With x forward, y left and z up from the floor in mm, this is the skin of a toy battle tank's fixed, faceted turret, and 20,000 are needed a year. It goes over a tray 56.4 wide, with its back at x -45.9 and rim at z 54.2, which stands on a deck at z 47.3, and holds both sides of a gun block from x 22 forward, 20.4 wide and narrowing upward at 0.6° a side; a bracket on the roof has a 2.4 peg at x -33.5, y 0, and a filler lid seats at x -11.2, y -12, z 72.2, with a 16.6 spigot and two lugs, 3.4 wide and 18.8 across, whose tops lie 1.36 to 1.71 lower and which turn 30° clockwise, seen from above, to lock fore and aft. Inside, 5.95 balls roll down an open chute of 17 radius round x -13.7, y 4.8, falling at 6° to z 55, and mustn't climb over each other, while a child may press 30 N on the roof.

The shape is a faceted outside over a hollow, so it is one polystyrene moulding with 1.2 mm walls, and the side walls have 1° of draft. Inside, it clears the tray by 0.08 mm a side for solvent cement. The front is cut open from x 22.4, between two side walls that follow the gun block's 0.6° and give the cement a face.

The filler hole is 17 mm, 0.2 clear of the spigot a side. Two notches, 3.7 wide and 19.1 across, let the lugs through. The roof's underside there is a level face at z 70.8, 1.4 below the seat, so the lugs' high ends pinch by 0.04 as they turn, and a small stop ends the turn.

A thin rib under the roof follows the chute 7 mm above its floor. One ball passes with 1 mm to spare, and a second can't ride on it. The peg's hole is 2.56 mm.

The sight housing at the roof's right edge runs from x 2 to 11.15 at its top, so that it leaves the mould. From 1.8 to 11.3, its front would overhang the wall of the notch by 0.13 mm at z 67.2, and its rear corner would cover the top of a scribed seam. The core that hollows it reaches down to z 67.2; ended at 68.2, it would leave a lip 0.1 mm thick that catches too.

The part in build123d (millimetres):

```python
"""Turret shell."""

from functools import cache
from math import cos, dist, radians, sin, tan
from build123d import *

LEFT, RIGHT = 1, -1
SIDES = (RIGHT, LEFT)
WALL = 1.2
DRAFT = 1
PIN_DRAFT = 0.6  # bosses, deep bores and shallow shells
LEAD_IN = 0.3
INSIDE_R = 0.5  # inside corners of the mouldings
CEMENT = 0.08  # bond line
SCRIBE_W, SCRIBE_DEEP = 0.4, 0.2
DECK_Z = 47.3
PEG_D = 2.4
TURRET_Z, BUSTLE_Z, ROOF_Z, ROOF_FLAT_Y = 47.5, 52.3, 72, 15
TURRET_PLAN = [(22, 29.5), (1.5, 29.5), (-16.5, 28.2), (-44.2, 24.6), (-47.2, 17), (-47.2, 0)]  # (x, y)
TURRET_SEAMS_X = 1.5, -16.5, -36.5
CHEEK_FOOT, CHEEK_SWEEP, CHEEK_LEAN = (22.4, 29.5, 48), 37, 25
ROOF_FRONT, ROOF_REAR = ((9, ROOF_Z), (23.2, 69.7)), ((-25, ROOF_Z), (-41, 69.6), (-47, 66.8))
ROOF_EDGE = (29, 70.2)  # (y, z)
TURRET_HEM = [(-15.6, BUSTLE_Z), (-10, TURRET_Z), (1.2, TURRET_Z), (2, 48.1), (22, 48.6), (38, 50.6)]
GUN_PORT_X, GUN_PORT_Y = 22.4, 10.12
NOTCH_X, NOTCH_Y, NOTCH_Z = 11.4, -24, 60.4
SIGHT_HOUSING = (2, NOTCH_X - 0.25), (-31, -23), 73.3  # clear of the seam and the notch's wall, which both open upward
SIDE_ARMOUR = (-16.2, 3), (-31, -25), 71.5  # right side only
SIGHT_LANE_Y, SIGHT_LANE_Z = -14.2, 69.3
GUNNER_SIGHT = (5.2, 10.6), (-21.4, -14.6), 74.2
CHEEK_BLOCK_Y, CHEEK_BLOCK_L, CHEEK_BLOCK_Z = 21.3, 6.6, 53.2
PERISCOPE, PERISCOPE_BASE_D, PERISCOPE_BASE_Z, PERISCOPE_W, PERISCOPE_Z = (6.8, 12.4), 6.2, 73.2, 3.8, 76.2
ROOF_KNOBS = ((6.5, 21), 3.2, 72.4), ((-34, 19.6), 2.8, 71.8), ((-21.5, -24), 3, 72.2)  # place, diameter, top
ROOF_WEDGE, ROOF_WEDGE_Y = [(16.3, 70), (16.5, 71.8), (18.3, 71.8), (21, 69.8)], (-1.5, 2)
HATCH, HATCH_D, HATCH_FITTINGS = (-10, 12), 14, ((-6, -2.5), (-6, 2.5), (-2.5, 0), (6, 0))
ROOF_PLATES = ((-38, -25.5), (-21.6, -12.2)), ((-31, -22), (7.5, 17)), ((-31, -17.5), (22, 25.3)), ((-24.2, -22.6), (-10.5, -6.6))
ROOF_RAIL_X, ROOF_RAIL_Y = (-41, -40), (7.5, 23.4)
ROOF_RAIL_LUG = (-43, -39.5), (22.2, 23.6)
REAR_DOORS = (13, 63.5, 0.3), (8.2, 63.5, 0.5)  # half width, top, relief
CUPOLA, CUPOLA_D, CUPOLA_Z = (-11.2, -12), 21.2, (72.2, 75.5)
FILLER_D = 17
BAYONET_R = 9.4
BAYONET_W = 3.4
BAYONET_TURN = 30
CHUTE = (-13.7, 4.8)
CHUTE_R = 17
CHUTE_W = 6.5
CHUTE_FALL = 6
CHUTE_Z, CHUTE_HIGH, CHUTE_RIB_TURN = 55, 7, 242  # floor at its lower end; a rib under the roof keeps the balls in one layer
BRACKET_PEG = (-33.5, 0)


def polar(centre, radius, angle):
    return centre[0] + radius * cos(radians(angle)), centre[1] + radius * sin(radians(angle))


def slope(angle):
    return tan(radians(angle))


WELL_X = CHUTE[0] + CHUTE_R
FAR = 150
ON_BASE = (Align.CENTER, Align.CENTER, Align.MIN)


def polygon(plane, points):
    with BuildSketch(plane) as sketch:
        Polygon(*points, align=None)
    return sketch.sketch


def across(points, y0, y1, mode=Mode.ADD):
    """Extrudes an (x, z) outline from y0 to y1."""
    extrude(polygon(Plane.XZ.offset(-y0), points), y1 - y0, dir=(0, 1, 0), mode=mode)


def corners(u, v):
    return [(u[0], v[0]), (u[1], v[0]), (u[1], v[1]), (u[0], v[1])]


def grown(span, by):
    return min(span) - by, max(span) + by


def sided(span, side, about=0):
    return tuple(sorted(about + side * v for v in span))


def block(x, y, tip, root, mode=Mode.ADD, draft=DRAFT):
    """A block that measures x by y at the height of its tip and widens by the draft toward its root."""
    wider = abs(tip - root) * slope(draft)
    loft([polygon(Plane.XY.offset(root), corners(grown(x, wider), grown(y, wider))), polygon(Plane.XY.offset(tip), corners(grown(x, 0), grown(y, 0)))], ruled=True, mode=mode)


def turned(points, plane=Plane.XY, mode=Mode.ADD):
    """Revolves an (r, z) outline about the plane's normal."""
    revolve(polygon(Plane(plane.origin, plane.x_dir, -plane.y_dir), points), Axis(plane.origin, plane.z_dir), mode=mode)


def upright(x, y):
    return Plane((x, y, 0))


def post(plane, d, tip, root, mode=Mode.ADD, draft=PIN_DRAFT):
    """A round boss or core pin, d across at its tip."""
    turned([(0, root), (d / 2 + abs(tip - root) * slope(draft), root), (d / 2, tip), (0, tip)], plane, mode)


def bore(plane, d, mouth, end, draft=0, lead=LEAD_IN):
    """A hole, d across at its end, with a lead-in at its mouth."""
    inward, wide = lead if end > mouth else -lead, d / 2 + (abs(end - mouth) - lead) * slope(draft)
    turned([(0, mouth), (d / 2 + lead, mouth), (wide, mouth + inward), (d / 2, end), (0, end)], plane, Mode.SUBTRACT)


def side_facet(a, b):
    """The plane through two (x, z) points; outside lies to the right of the way from a to b."""
    return Plane((a[0], 0, a[1]), z_dir=(b[1] - a[1], 0, a[0] - b[0]))


def wall_facets(a, b, z, lean=DRAFT):
    """The wall through two (x, y) points at the height z, leaning inward, and its mirror image."""
    run = dist(a, b)
    return [Plane((a[0], side * a[1], z), z_dir=((b[1] - a[1]) / run, side * (a[0] - b[0]) / run, slope(lean))) for side in SIDES]


def faceted(facets, inset=0):
    """What lies behind all these planes, each moved in by inset."""
    with BuildPart() as body:
        Box(2 * FAR, 2 * FAR, 2 * FAR)
        for facet in facets:
            split(bisect_by=facet.offset(-inset), keep=Keep.BOTTOM)
    return body.part


def beyond_edge(edge, z):
    """All that lies between a stepped edge, given as (x, z) points, and the height z."""
    with BuildPart() as room:
        across([(-FAR, edge[0][1]), *edge, (FAR, edge[-1][1]), (FAR, z), (-FAR, z)], -FAR, FAR)
    return room.part


def level(z, up=1):
    return Plane((0, 0, z), z_dir=(0, 0, up))


def side_walls(z=TURRET_Z, lean=DRAFT):
    return [facet for a, b in zip(TURRET_PLAN, TURRET_PLAN[1:]) for facet in wall_facets(a, b, z, lean)]


def turret_walls():
    return [*side_walls(), *wall_facets(polar(CHEEK_FOOT, 1, CHEEK_SWEEP - 90), CHEEK_FOOT[:2], CHEEK_FOOT[2], CHEEK_LEAN)]


@cache
def turret_roof(drop=0):
    eaves = [Plane((0, side * ROOF_FLAT_Y, ROOF_Z), z_dir=(0, side * (ROOF_Z - ROOF_EDGE[1]), ROOF_EDGE[0] - ROOF_FLAT_Y)) for side in SIDES]
    return faceted([level(ROOF_Z), side_facet(*ROOF_FRONT[::-1]), *(side_facet(a, b) for a, b in zip(ROOF_REAR, ROOF_REAR[1:])), *eaves], drop)


@cache
def turret_body(inset=0):
    """The turret as one solid; with an inset, the room inside it."""
    with BuildPart() as body:
        add(faceted([level(TURRET_Z - 2 - inset, -1), *turret_walls()], inset))
        add(turret_roof(inset), mode=Mode.INTERSECT)
        if inset == WALL:
            walls = body.faces().filter_by(lambda face: abs(face.normal_at().Z) < 0.6)
            fillet(walls.edges().filter_by_position(Axis.Z, TURRET_Z, FAR), INSIDE_R)
        block((NOTCH_X - inset, FAR / 2), (-FAR / 2, NOTCH_Y + inset), NOTCH_Z - inset, ROOF_Z + 3, Mode.SUBTRACT)
        block((GUNNER_SIGHT[0][1] + 0.3 - inset, FAR / 2), (NOTCH_Y - 0.3, SIGHT_LANE_Y + inset), SIGHT_LANE_Z - inset, ROOF_Z + 3, Mode.SUBTRACT)
    return body.part


def chute_floor(angle):
    """The height of the chute's floor, so many degrees before its lower end."""
    return CHUTE_Z + radians(angle) * CHUTE_R * slope(CHUTE_FALL)


def chute_run(section, turn, lift, length):
    """An (r, z) section led down the chute's last turn degrees and, twice as steeply, straight on by length; it is cut off at lift above the floor."""
    (x, y), wide = CHUTE, CHUTE_W
    with BuildPart(mode=Mode.PRIVATE) as run:
        revolve(polygon(Plane.XZ.offset(-y).shift_origin((x, y, 0)), section), Axis((x, y, 0), (0, 0, 1)), turn)
        rise = chute_floor(turn + 5) - CHUTE_Z
        way = Helix(chute_floor(360) - CHUTE_Z, rise, CHUTE_R, (x, y, CHUTE_Z), mode=Mode.PRIVATE)
        below = polygon(Plane.XZ.offset(-y), corners((WELL_X - wide, WELL_X + wide), (DECK_Z - rise - 1, CHUTE_Z + lift)))
        sweep(below, way, is_frenet=True, mode=Mode.SUBTRACT)
        with BuildPart():
            across([(x + r, z) for r, z in section], y - length, y)
            split(bisect_by=Plane((0, y, CHUTE_Z + lift), z_dir=(0, -slope(2 * CHUTE_FALL), 1)), keep=Keep.TOP)
    return run.part


def chute_rib():
    half = lambda z: 0.45 + (z - CHUTE_Z - CHUTE_HIGH) * slope(PIN_DRAFT)
    section = [(CHUTE_R + way * half(z), z) for way, z in ((-1, CHUTE_Z), (1, CHUTE_Z), (1, ROOF_Z), (-1, ROOF_Z))]
    return chute_run(section, CHUTE_RIB_TURN, CHUTE_HIGH, CHUTE[1] + 0.5) & turret_roof(WALL / 2)


with BuildPart() as shell:
    add(turret_body())
    eaves = ROOF_EDGE[1] - 2
    with BuildPart():
        for x, y, top in (SIGHT_HOUSING, SIDE_ARMOUR, GUNNER_SIGHT):
            block(x, y, top, eaves - 1)
        add(faceted(side_walls()), mode=Mode.INTERSECT)
        across(ROOF_WEDGE, *ROOF_WEDGE_Y)
        for place, d, top in ROOF_KNOBS:
            post(upright(*place), d, top, eaves, draft=3)
        post(upright(*PERISCOPE), PERISCOPE_BASE_D, PERISCOPE_BASE_Z, eaves)
        block(*(grown((v, v), PERISCOPE_W / 2) for v in PERISCOPE), PERISCOPE_Z, ROOF_Z)
        post(upright(*CUPOLA), CUPOLA_D, CUPOLA_Z[0], eaves, draft=DRAFT)
        # loader's hatch with its hinges and handle
        post(upright(*HATCH), HATCH_D, ROOF_Z + 0.5, eaves)
        with Locations((*HATCH, ROOF_Z)):
            with Locations(*HATCH_FITTINGS):
                Box(1.8, 1.8, 1.3, align=ON_BASE)
    with BuildPart():
        for x, y in (*ROOF_PLATES, *((x, sided(y, side)) for x, y in ((ROOF_RAIL_X, ROOF_RAIL_Y), ROOF_RAIL_LUG) for side in SIDES)):
            block(x, y, ROOF_Z + 1, eaves)
        add(turret_roof(-0.45), mode=Mode.INTERSECT)
    for half, top, relief in REAR_DOORS:
        block((TURRET_PLAN[-1][0] - relief + (top - TURRET_Z) * slope(DRAFT), TURRET_PLAN[-1][0] + 2), (-half, half), top, TURRET_Z)
    for side in SIDES:
        x = CHEEK_FOOT[0] + (CHEEK_FOOT[1] - CHEEK_BLOCK_Y) * slope(CHEEK_SWEEP)
        with BuildSketch(Plane.XY.offset(TURRET_Z)):
            with Locations(Location((x + 0.5, side * CHEEK_BLOCK_Y), side * CHEEK_SWEEP)):
                Rectangle(5, CHEEK_BLOCK_L, align=(Align.MAX, Align.CENTER))
        extrude(amount=CHEEK_BLOCK_Z - TURRET_Z, taper=4)
    add(turret_body(WALL), mode=Mode.SUBTRACT)
    # scribed seams between the armour panels
    with BuildPart(mode=Mode.SUBTRACT):
        for x in TURRET_SEAMS_X:
            for side in SIDES:
                block(grown((x, x), SCRIBE_W / 2), sided((ROOF_RAIL_Y[1] + 1, FAR / 2), side), TURRET_Z - 1, ROOF_Z, draft=PIN_DRAFT)
        add(faceted(turret_walls(), SCRIBE_DEEP), mode=Mode.SUBTRACT)
    # the gun port's side walls, to which the mantlet is cemented
    with BuildPart():
        block((GUN_PORT_X + 0.5, FAR / 2), grown((0, 0), GUN_PORT_Y + WALL + 0.25), TURRET_Z, ROOF_Z, draft=PIN_DRAFT)
        add(turret_body(WALL / 2), mode=Mode.INTERSECT)
    block((GUN_PORT_X, FAR / 2), (-GUN_PORT_Y, GUN_PORT_Y), ROOF_Z, TURRET_Z - 1, Mode.SUBTRACT, PIN_DRAFT)
    add(beyond_edge(TURRET_HEM, 0), mode=Mode.SUBTRACT)
    # cores under the sights, filler hole, hole for the bracket's peg
    block(*(grown((v, v), PERISCOPE_W / 2 - 1.1) for v in PERISCOPE), PERISCOPE_Z - WALL, eaves, Mode.SUBTRACT)
    block(*(grown(v, -WALL) for v in GUNNER_SIGHT[:2]), GUNNER_SIGHT[2] - WALL, eaves, Mode.SUBTRACT)
    block(grown(SIGHT_HOUSING[0], -WALL - 0.1), (WALL + 0.7 - TURRET_PLAN[0][1], SIGHT_HOUSING[1][1] - WALL), SIGHT_HOUSING[2] - WALL, eaves - 1, Mode.SUBTRACT)  # leaves no lip under the sight lane
    add(chute_rib())
    # the filler hole, with a level face for the cupola's lugs, their notches and a stop
    under, filler = ROOF_Z - WALL, upright(*CUPOLA)
    post(filler, 2 * BAYONET_R + 0.5, under, eaves, Mode.SUBTRACT)
    block(sided((FILLER_D / 2 + 0.1, BAYONET_R + 0.4), 1, CUPOLA[0]), sided((BAYONET_W / 2, BAYONET_W / 2 + WALL), RIGHT, CUPOLA[1]), under - WALL, under + 0.3, draft=0)
    with Locations(Location((*CUPOLA, ROOF_Z), (0, 0, BAYONET_TURN))):
        Box(2 * BAYONET_R + 0.3, BAYONET_W + 0.3, 2 * WALL + 0.2, mode=Mode.SUBTRACT)
    bore(filler, FILLER_D, CUPOLA_Z[0], eaves)
    bore(upright(*BRACKET_PEG), PEG_D + 2 * CEMENT, ROOF_Z, eaves)

result = shell.part
```
